For 300 tool holders a year we need the thumb piece that pulls a locking pin down. It sits in a window 32 mm wide and 12 mm high, with 3.5 mm corner radii, open to the front. The pin's axis is 9 mm behind the body's front edge and 15.3 mm ahead of the window's back wall. The pin may turn to any angle. The piece fixes to a seat on the pin 8.05 mm across, under a collar 9.5 mm across and 1 mm thick, and must itself stop on the window's roof and floor after exactly 7 mm. It goes in through the window before the pin. A thumb, or a ramp on a parking rack, presses on whatever stands out at the front, at worst with 150 N. Hands touch it daily.

Since the pin may turn, the piece is a disc: it offers the same rim at every angle. At 30 mm across it stands 6 mm out of the body, enough for a thumb, and clears the back wall by 0.3 mm. The 12 mm window less 7 mm of travel fixes the thickness at 5 mm.

A recess 10 mm across and 1.2 mm deep swallows the collar, so the flat top meets the roof and not the collar. It also stores grease. Below it, an 8.0 mm bore gives a 0.05 mm press on the pin over 3.8 mm, less its 0.3 mm lead-in and the pin's own of 0.5 mm. Retaining compound backs it up, because this seat takes the blow when the wheel snaps upward.

The rim is a full 2.5 mm radius, so it clears the window's corners and has no sharp edge. I use 303 stainless: it turns cleanly, polishes, and doesn't mind skin. Rim, recess and bore come from one chucking, so they run true.

The part in build123d (millimetres):

```python
"""Lock wheel."""

from build123d import *

EDGE = 0.3  # broken edges
PIN_SEAT_D = 8  # the wheel's bore, 0.05 smaller than the pin's seat
WHEEL_D, WHEEL_T = 30, 5
WHEEL_RECESS_D, WHEEL_RECESS_DEPTH = 10, 1.2  # takes the collar

with BuildPart() as wheel:
    with BuildSketch(Plane.XZ):
        with BuildLine():
            flat = (WHEEL_D - WHEEL_T) / 2
            Polyline((flat, WHEEL_T), (0, WHEEL_T), (0, 0), (flat, 0))
            ThreePointArc((flat, 0), (WHEEL_D / 2, WHEEL_T / 2), (flat, WHEEL_T))
        make_face()
    revolve(axis=Axis.Z)
    with Locations((0, 0, WHEEL_T)):
        Hole(WHEEL_RECESS_D / 2, WHEEL_RECESS_DEPTH)
    with Locations((0, 0, WHEEL_T - WHEEL_RECESS_DEPTH)):
        CounterSinkHole(PIN_SEAT_D / 2, PIN_SEAT_D / 2 + EDGE, WHEEL_T, 90)

result = wheel.part
```
